This closes the top of a folding quadcopter, 50,000 a year. Datum: the floor under the craft's middle, nose toward -y, z up, mm.

The frame's rim, 1.45 thick and up to 29.6 either side, runs from z 37 at the nose (y -80) to 43.7 between y -49 and -13, steps up to 48, then slopes to 31.7 at the tail (y 55). Screws of 1.7 mm come from below at (±21.3, -56) and (±5, 41.5), joint at z 40, and through two pivot posts at (±23.5, -36.7), each with a 3.85 socket, 1.2 deep, at z 43.25.

At that height, keep the arms' rings down; each foot lifts with 10 N, 87 out. Two spring leaves, 7.1 inboard of the posts, top out at z 42.9 and must stay in.

The user works a switch at (0, -5.8), top z 46.5: 2.6 N, 0.2 travel. Leads reach z 50.6. Stay under z 60.

The shell is a lid, but it also holds two arms down, so what hangs from its roof matters most. I mould it in PC-ABS with a 1.2 mm wall, parted along the rim, so every boss and rib draws downward with the core.

Over each pivot a 3.8 mm spigot enters the post's socket and takes the screw. Ribs round it bear on the arm's hub at z 43.25, and a pad under the shoulder's wall bears on the arm's root, where a landing lifts it. Two short ribs keep each spring leaf in. Tongues inside the rim locate the shell on the frame.

The power button is a tongue of the roof itself, cut free by a 0.5 mm slit and rooted 5.8 mm from its centre. I thin its neck to 0.95 mm, which gives about 8 N/mm. Pressing takes 2.6 + 0.2 x 8 = 4.2 N, and a plunger under it reaches the switch. The screw bosses are coved into the roof by 0.6 mm.

CAD program (build123d, mm):

```python
"""Top shell."""

import math
from collections import namedtuple
from functools import cache
from build123d import *

DRAFT, PIN_DRAFT = 0.8, 0.6
COVE = 0.6
CORNER = 0.7
WALL = 1.2
BOSS_D = 3.8
PILOT = 1.35
LONG_SCREW = 6
SPAN = 294
ROTOR_R = 59
MOTOR_X, MOTOR_Y = SPAN / 2 - ROTOR_R, 79
ARM_L = 77  # pivot to motor, along the beam
Arm = namedtuple("Arm", "way sweep offset z")
FRONT = Arm(-1, 30, 4.4, 33.4)
ROOT_TOP = 9.8
SPIGOT_L = 1.2
HUB_R = 4.2
END_PLAY, THRUST_PAD = 0.05, (-5, 2)  # the pad that keeps the arm's root down, from its pivot toward the side that it folds to
LEAF_BACK = 7.1  # from the pivot to the leaf's back
LEAF_SPAN = 15.6
MID_Z = 31.7  # the hull's widest line, and the top of the rear shoulders
HULL_HALF, HULL_WIDEST_Y, HULL_R = 21.8, -20, 575
CHEST_Y = -51.3
TAIL_Y = 55
DECK_TOP = 35.1
SKIN = 1.45  # from the hull's widest line to the inside of the frame's rims
NOSE_Y, NOSE_R = -80.2, 88
SHOULDER_HALF, SHOULDER_WIDEST_Y, SHOULDER_R = 29.6, -35, 152
SHOULDER_END = [(29.1, -22.4), (25.8, -20), (18.5, -8.4)]
SHOULDER_BLEND = 17
FRONT_RIM = 43.7
RIM_STEP_Y, RIM_FALLS_Y, RIM_FALL_R, RIM_DEPTH = -13.4, -49, 75, 4.7
SPINE = [(-84, 39.4), (-80, 43.1), (-74, 46.7), (-68, 49.1), (-57.5, 51.4), (-47, 52.6), (-36, 53.2), (-24, 53.3), (-3, 52.4), (10, 51.5),
         (26, 50.2), (38, 48.9), (44.5, 46.5), (49.5, 42.2), (53, 36.7), (54.9, 31), (55.4, 28)]  # (y, z) along the middle of the back
CROWN_R = 118
BEVEL_W, BEVEL_DEPTH = 2, 4.2
CREASE_X, CREASE_Y, CREASE_SLOPE = 18.7, -8.6, 0.095
CHEEK_STEP = [(-82, 0.25), (-70, 0.3), (-50, 0.6), (-30, 0.85), (-7, 0.95)]  # (y, height of the crease)
CHEEK_DROP = [(-82, 3.2), (-69, 3.8), (-54, 3.5), (-42, 3.0), (-30, 2.8), (-7, 2.9)]  # (y, outer edge below the spine)
CHEEK_LEAN = 0.33
PANEL_HALF, PANEL_LEAN = 12.1, 0.45
PANEL_RISE = [(5, 3.3), (14, 3.2), (26, 2.5), (39, 1.6), (44.5, 1.0), (50, 0.45), (56, 0.25)]
PANEL_END = [(47, 19.5, 15.6, 15.2), (56, 23.5, 11.3, 8.6)]  # (z, centre y, half width, half length) of its rounded front
PANEL_CORNER, PANEL_ROUND, PANEL_FOOT_Y = 8, 0.8, 9.6
SCALLOP_Y, SCALLOP_HALF, SCALLOP_L, SCALLOP_DEEP, SCALLOP_FLARE = 36.5, 5.8, 2.7, 1, 0.5
STRIP_Y, STRIP_W, STRIP_RISE = (-56.8, -23), 2, 0.55
BADGE_Y, BADGE_HALF, BADGE_DEEP = -69.3, (8.2, 9.5), 0.6
BUTTON_Y, BUTTON_R, BUTTON_NECK, BUTTON_ROOT_Y, BUTTON_SLIT = -5.8, 3.9, 2.0, 0, 0.5
BUTTON_HINGE_T = 0.95  # 8 N/mm: a plunger 0.2 too long does not press the 2.6 N switch, and one 0.2 too short does not overstrain the neck
SYMBOL_DEEP = 0.25
PINHOLE, PINHOLE_D = (-1, -12.6), 1.0
NOSE_SCREW, TAIL_SCREW, SHELL_JOINT_Z = (21.3, -56), (5, 41.5), 40
SHELL_GATE_Y = TAIL_Y - 0.2  # the shell's lower edge is flat here, flush with the frame, for its gate to be cut off
LEAD_IN = 0.2
TILT_Y = -68.7
BOARD_Z = 38.5
BOARD_T = 1.0
BOARD_TOP = BOARD_Z + BOARD_T
SWITCH_H = 7


def between(rows, at):
    """The value at a place in a table of (place, value) rows."""
    (a, u), (b, v) = next(((p, q) for p, q in zip(rows, rows[1:]) if at <= q[0]), rows[-2:])
    return u + (v - u) * (at - a) / (b - a)


def polar(r, angle, x=0, y=0):
    return x + r * math.cos(math.radians(angle)), y + r * math.sin(math.radians(angle))


def turned(point, angle):
    return polar(point[0], angle, *polar(point[1], angle + 90))


def pair(point):
    return [point, (-point[0], *point[1:])]


def mirrored(shape):
    return [shape, shape.mirror(Plane.YZ)]


def outline(points):
    face = Face(Wire.make_polygon(points))
    return face if face.normal_at().Z > 0 else -face


def oblong(x, y, r=0):
    face = outline([(x[0], y[0]), (x[1], y[0]), (x[1], y[1]), (x[0], y[1])])
    return face.fillet_2d(r, face.vertices()) if r else face


def disc(d, at=(0, 0)):
    return Face(Wire.make_circle(d / 2, Plane((*at, 0))))


def inset(plan, by):
    face = plan.faces()[0]
    return Face(face.outer_wire().offset_2d(-by, kind=Kind.INTERSECTION)) if by else face


def prism(plan, root, tip, draft=DRAFT, true_at=None):
    """A plan carried from the height root to the height tip. It narrows toward the tip by the draft, and has its own size at the root, or at true_at."""
    solid = Solid.extrude(plan.faces()[0].moved(Location((0, 0, root))), (0, 0, tip - root))
    if not draft:
        return solid
    neutral = Plane((0, 0, root if true_at is None else true_at), z_dir=(0, 0, tip - root))
    return solid.draft([f for f in solid.faces() if abs(f.normal_at().Z) < 0.5], neutral, draft)


def post(at, d, root, tip, draft=DRAFT):
    """A round boss or core pin, d across at its tip."""
    return prism(disc(d, at), root, tip, draft, true_at=tip)


def rib(x, y, root, tip):
    """A straight rib or pocket, of these sizes at its tip."""
    return prism(oblong(x, y), root, tip, true_at=tip)


def block(x, y, z):
    return prism(oblong(x, y), *z, 0)


def about(middle, size):
    return middle - size / 2, middle + size / 2


def across(profile, half=40):
    """A side profile, drawn as (y, z), carried across the craft."""
    return Solid.extrude(Plane.YZ.offset(-half) * profile.faces()[0], (2 * half, 0, 0))


def pilot(at, mouth, depth, d=PILOT):
    """A cored hole for a thread-forming screw, with its lead-in; depth is signed."""
    way = math.copysign(1, depth)
    return prism(disc(d, at), mouth - way, mouth + depth, PIN_DRAFT, mouth + way * 2) + post(at, d, mouth - way * 0.05, mouth + way * 0.25, 45)


def hull_half(y):
    return HULL_HALF - (y - HULL_WIDEST_Y) ** 2 / (2 * HULL_R)


def shoulder_half(y):
    return SHOULDER_HALF - (y - SHOULDER_WIDEST_Y) ** 2 / (2 * SHOULDER_R)


def nose_y(x):
    return NOSE_Y + x * x / (2 * NOSE_R)


def front_rim(y):
    return FRONT_RIM - min(y - RIM_FALLS_Y, 0) ** 2 / (2 * RIM_FALL_R)


def crease(y):
    return CREASE_X + CREASE_SLOPE * (y - CREASE_Y)


def crown(x):
    return x * x / (2 * CROWN_R)


@cache
def stations(count):
    """Planes square to the back's middle line, from nose to tail."""
    line = Edge.make_spline([Vector(0, y, z) for y, z in SPINE])
    return [Plane(line @ (k / (count - 1)), x_dir=(1, 0, 0), z_dir=-(line % (k / (count - 1)))) for k in range(count)]


def under_spine(depth, count=160):
    return [(p.Y, p.Z) for p in (s.origin - s.y_dir * depth for s in stations(count))]


def roof(y, depth=0):
    return between(under_spine(depth), y)


def blended(plan):
    """The hollow corner behind a front shoulder is rounded."""
    return plan.fillet_2d(SHOULDER_BLEND, [v for v in plan.vertices() if math.dist((abs(v.X), v.Y), SHOULDER_END[1]) < 0.01])


@cache
def shoulder_plan(by=0):
    """The nose with both front shoulders."""
    corner = (23.8, nose_y(23.8))
    with BuildSketch() as plan:
        with BuildLine():
            side = ThreePointArc(corner, (shoulder_half(CHEST_Y), CHEST_Y), SHOULDER_END[0])
            end = Polyline(*SHOULDER_END)
            mirror([side, *end.edges()], Plane.YZ)
            ThreePointArc(corner, (0, NOSE_Y), pair(corner)[1])
            Line(*pair(SHOULDER_END[-1]))
        make_face()
    return inset(blended(plan.sketch.face()), by)


@cache
def below_rim(lift=0):
    """All that lies under the seam between frame and top shell."""
    curve = under_spine(RIM_DEPTH - lift, 60)
    start, end_z = RIM_STEP_Y - lift, MID_Z + lift
    end = (between([(z, y) for y, z in curve[:35:-1]], end_z), end_z)
    curve = [(start, roof(start, RIM_DEPTH - lift)), *((y, z) for y, z in curve if y > start + 1.5 and z > end_z + 1), end]
    with BuildSketch() as profile:
        with BuildLine():
            nose = ThreePointArc(*((y, front_rim(y) + lift) for y in (NOSE_Y - 4, TILT_Y, RIM_FALLS_Y)))
            Polyline(nose @ 1, (start - 0.3, FRONT_RIM + lift), curve[0])
            Spline(*curve)
            Polyline(end, (110, end_z), (110, -30), (-130, -30), (-130, (nose @ 0).Y), nose @ 0)
        make_face()
    return across(profile.sketch, 80)


def pivot(arm):
    """Where an arm of the left side turns."""
    x, y = turned((ARM_L, arm.offset), arm.sweep)
    return MOTOR_X - x, arm.way * (MOTOR_Y - y)


def at_pivot(arm, points):
    """Points given outward of a pivot and toward the side that its arm folds to."""
    x, y = pivot(arm)
    return [(x + u, y - arm.way * v) for u, v in points]


def pivot_oblong(arm, u, v):
    (x0, y0), (x1, y1) = at_pivot(arm, zip(u, v))
    return (x0, x1), (y0, y1)


def ceiling(arm):
    """The height of the faces that keep an arm's ring down."""
    return arm.z + ROOT_TOP + END_PLAY


def thrust_collar(arm, root, plan):
    """What keeps an arm down: six ribs bear on its hub, and a pad under the shoulder's wall bears on its root, where thrust and landings lift it."""
    (x, y), (_, span) = pivot(arm), pivot_oblong(arm, (0, 0), THRUST_PAD)
    ribs = [rib(about(0, 2 * HUB_R - 0.2), about(0, WALL), root, ceiling(arm)).moved(Location((x, y, 0), angle)) for angle in (0, 60, 120)]
    wall = (plan(0.7) - plan(1.9)) & oblong((x, 40), span)
    return [*ribs, rib((x, x + HUB_R + 1), about(y, WALL), root, ceiling(arm)), prism(wall, root, ceiling(arm), true_at=ceiling(arm))]


def arch(top, side, coved):
    """A section of the back: a crown, and a side given from its edge down. The corners between them are rounded if it is the shell's inside."""
    other = [(-x, z) for x, z in side]
    section = Wire([Edge.make_three_point_arc(other[0], (0, top), side[0]), *Wire.make_polygon(side + other[::-1], close=False).edges()])
    return Face(section).fillet_2d(CORNER, section.vertices().sort_by(Axis.Y)[-2:]).outer_wire() if coved else section


@cache
def spine(wall=0):
    """The back from nose to tail, crowned, with a bevel along each edge; with wall, so much smaller."""
    sections = []
    for plane in stations(30):
        rim = plane.origin - plane.y_dir * RIM_DEPTH
        half = min(hull_half(rim.Y) - math.tan(math.radians(DRAFT)) * (rim.Z - MID_Z), crease(plane.origin.Y) + 3.4)
        edge = half - BEVEL_W - 0.45 * wall
        side = [(edge, -crown(edge) - wall), (half - wall, -BEVEL_DEPTH - 0.45 * wall), (half - wall, -10.5 - wall)]
        sections.append(plane * arch(-wall, side, wall == WALL))
    return Solid.make_loft(sections)


@cache
def cheek(wall=0):
    """The left front shoulder: it rises from a crease on the back, falls outward and leans to the rim."""
    sections = []
    for k in range(14):
        y = CHEEK_STEP[0][0] + k * (CHEEK_STEP[-1][0] - CHEEK_STEP[0][0]) / 13
        x, step, rim = crease(y), between(CHEEK_STEP, y), front_rim(y)
        top, edge_z = roof(y, crown(x)) + step - wall, roof(y) - between(CHEEK_DROP, y)
        edge_x = shoulder_half(y) - 0.1 - CHEEK_LEAN * (edge_z - rim)
        point = lambda px, pz: Vector(px, y, pz)
        start = point(x + 0.75 * wall, top - 0.05 * wall)
        foot = start + (Vector(-4.5, 0, -1.5) if wall else Vector(-step - 0.5, 0, -step - 0.5))
        corner, pull = point(edge_x - 0.77 * wall, edge_z - 0.85 * wall), point((x + edge_x) / 2, top - 0.06 * (edge_x - x))
        down = Vector(CHEEK_LEAN, 0, -1)
        before, after = corner + (pull - corner).normalized() * (1.5 - wall / 2), corner + down * (1.4 - wall / 2)
        low = corner + down * (corner.Z - rim + 3 + wall)
        rest = Wire.make_polygon([after, low, point(foot.X, low.Z), foot, start], close=False)
        sections.append(Wire([Edge.make_bezier(start, pull, before), Edge.make_bezier(before, corner, after), *rest.edges()]))
    (x0, y0), (x1, y1), (x2, y2) = SHOULDER_END
    plan = outline([(5, -90), (36, -90), (36, y0 + (36 - x0) * (y0 - y1) / (x0 - x1)), (x1, y1), (x2 - 3, y2 - 3 * (y2 - y1) / (x2 - x1)), (5, 0)])
    return Solid.make_loft(sections).intersect(prism(inset(blended(plan), wall + 0.1), 25, 58, 1.2, true_at=FRONT_RIM)).solid()


def panel(wall=0):
    """The raised panel over the tail, with its rounded front and its thumb scallop."""
    sections = []
    for plane in stations(40):
        if plane.origin.Y > PANEL_RISE[0][0]:
            rise, half = between(PANEL_RISE, plane.origin.Y) - wall, PANEL_HALF - 0.65 * wall
            top, foot = (half, rise - crown(half)), (half + PANEL_LEAN * (rise + wall + 2), -2.6 - wall)
            sections.append(plane * arch(rise, [top, foot], wall >= WALL))
    front = Solid.make_loft([Wire.make_ellipse(a - 1.1 * wall, b - 1.5 * wall, Plane((0, y, z))) for z, y, a, b in PANEL_END], ruled=True)
    surface = lambda y: roof(y) + between(PANEL_RISE, y) - wall
    near, far = SCALLOP_Y - SCALLOP_L, SCALLOP_Y
    floor = Plane((0, far, surface(far) - SCALLOP_DEEP), x_dir=(1, 0, 0), z_dir=(0, surface(near) - surface(far) + SCALLOP_DEEP - 0.4, SCALLOP_L))
    moon = lambda grow: (Face(Wire.make_ellipse(SCALLOP_HALF + grow, SCALLOP_L + grow)) & oblong((-12, 12), (-9, grow))).faces()[0].outer_wire()
    scallop = Solid.make_loft([floor.offset(z) * moon(wall + SCALLOP_FLARE * z) for z in (0, 3)], ruled=True)
    with BuildPart() as raised:
        add(Solid.make_loft(sections))
        add(block((-20, 20), (0, 21.5), (PANEL_END[0][0], PANEL_END[1][0])) - front, mode=Mode.SUBTRACT)
        if not wall:
            fillet([edge for edge in raised.edges() if all(15 < v.Y < 21 for v in edge.vertices()) and edge.length < 8], PANEL_CORNER)
            back = max((face for face in raised.faces() if face.normal_at().Z > 0), key=lambda face: face.area)
            fillet(back.edges().sort_by(Axis.Y)[:-1], PANEL_ROUND)
        add(scallop, mode=Mode.SUBTRACT)
    return raised.part.solid()


@cache
def shell_form(wall=0):
    nose = disc(2 * (NOSE_R - wall - 0.05), (0, NOSE_Y + NOSE_R))
    form = spine(wall).fuse(*mirrored(cheek(1.12 * wall)), panel(1.15 * wall))
    if wall:  # the wall keeps its thickness under the badge
        form -= block(about(0, 2 * (BADGE_HALF[1] + wall)), (NOSE_Y - 2, BADGE_Y + wall), (38, 56)) - spine(wall + BADGE_DEEP - 0.1)
    return form.intersect(prism(nose, 20, 60, 2, true_at=front_rim(NOSE_Y))).solid()


hub_z, above = ceiling(FRONT), 56
with BuildPart() as strip:
    path = Edge.make_spline([Vector(0, y, roof(y) + STRIP_RISE - 1.3) for y in range(-60, -19, 5)])
    with BuildSketch(Plane(path @ 0, x_dir=(1, 0, 0), z_dir=path % 0)):
        add(disc(2.6).rotate(Axis.Z, -90))
    sweep(path=path)
    add(prism(oblong(about(0, STRIP_W), STRIP_Y, STRIP_W / 2 - 0.05), 45, above, 0), mode=Mode.INTERSECT)
with BuildSketch() as badge:
    Polygon((-BADGE_HALF[1], NOSE_Y - 2), (BADGE_HALF[1], NOSE_Y - 2), (BADGE_HALF[0], BADGE_Y), (-BADGE_HALF[0], BADGE_Y), align=None)
    fillet(badge.vertices().group_by(Axis.Y)[-1], 2.2)
with BuildSketch() as symbol:
    with Locations((0, BUTTON_Y)):
        Circle(2.5)
        Circle(1.9, mode=Mode.SUBTRACT)
    with Locations((0, BUTTON_Y + 1.6)):
        Rectangle(2.4, 3, mode=Mode.SUBTRACT)
        Rectangle(0.6, 3)
with BuildSketch() as slit:
    for grow, mode in ((BUTTON_SLIT, Mode.ADD), (0, Mode.SUBTRACT)):
        add(disc(2 * (BUTTON_R + grow), (0, BUTTON_Y)), mode=mode)
        add(oblong(about(0, 2 * (BUTTON_NECK + grow)), (BUTTON_Y, BUTTON_ROOT_Y + 1 - 2 * grow)), mode=mode)
with BuildPart() as left:  # what hangs from the roof on one side
    spigot = post(pivot(FRONT), BOSS_D, above, hub_z - SPIGOT_L)
    add([spigot.chamfer(LEAD_IN, None, spigot.faces().sort_by(Axis.Z)[0].edges()), *thrust_collar(FRONT, above, shoulder_plan)])
    add([rib(*pivot_oblong(FRONT, (-LEAF_BACK - 0.6, -LEAF_BACK + 1.6), about(v, WALL)), above, hub_z + 0.1) for v in about(0, LEAF_SPAN - 1)])  # keep the detent leaf in
    add([post(at, BOSS_D, above, SHELL_JOINT_Z) for at in (NOSE_SCREW, TAIL_SCREW)])
    add([pilot(pivot(FRONT), hub_z - SPIGOT_L, LONG_SCREW + 0.5), *(pilot(at, SHELL_JOINT_Z, LONG_SCREW - 0.5) for at in (NOSE_SCREW, TAIL_SCREW))], mode=Mode.SUBTRACT)
    for y in (2, 26):  # tongues that locate the shell inside the frame's wall
        add(rib((hull_half(y) - SKIN - 0.3 - WALL, hull_half(y) - SKIN - 0.3), about(y, 2.5), above, roof(y, RIM_DEPTH) - 1.5))
    lip = nose_y(17.5)
    add([rib((15, 17.5), (lip + SKIN + 0.3, lip + SKIN + 0.3 + WALL), above, front_rim(lip) - 1.2), rib((15.2, 17.3), (lip - 1, lip + 2.4), above, front_rim(lip + 2.4) + 0.3)])
with BuildPart() as shell:
    add([shell_form(), strip.part])
    add([prism(badge.sketch, 38, above, 0) - spine(BADGE_DEEP), *(prism(face, 50, above, 0) - spine(SYMBOL_DEEP) for face in symbol.faces())], mode=Mode.SUBTRACT)
    add([below_rim(), rib(about(0, 2 * PANEL_HALF), (SHELL_GATE_Y, 60), DECK_TOP, MID_Z - 1)], mode=Mode.SUBTRACT)
    add(shell_form(WALL), mode=Mode.SUBTRACT)
    add([piece.intersect(shell_form(WALL / 2)).solid() for piece in (s for half in mirrored(left.part) for s in half.solids())])
    for x, y in (*pair(NOSE_SCREW), *pair(TAIL_SCREW)):  # the bosses are coved into the roof
        fillet(shell.edges().filter_by(lambda edge: all(math.dist((p.X, p.Y), (x, y)) < BOSS_D / 2 + 0.3 for p in (edge @ 0, edge @ 0.5))).sort_by(SortBy.LENGTH)[-1], COVE)
    fillet(shell.edges().sort_by_distance((0, PANEL_FOOT_Y, roof(PANEL_FOOT_Y)))[0], COVE)  # round the panel's foot
    add(post((0, BUTTON_Y), 2, roof(BUTTON_Y) - 0.7, BOARD_TOP + SWITCH_H))  # the button's plunger
    add(block(about(0, 2 * BUTTON_NECK + BUTTON_SLIT), (BUTTON_Y + BUTTON_R - 1.2, BUTTON_ROOT_Y + 0.6), (50, above)) & spine(BUTTON_HINGE_T), mode=Mode.SUBTRACT)
    add([prism(slit.sketch, 50, above, 0), post(PINHOLE, PINHOLE_D, above, 50, 0)], mode=Mode.SUBTRACT)

result = shell.part
```
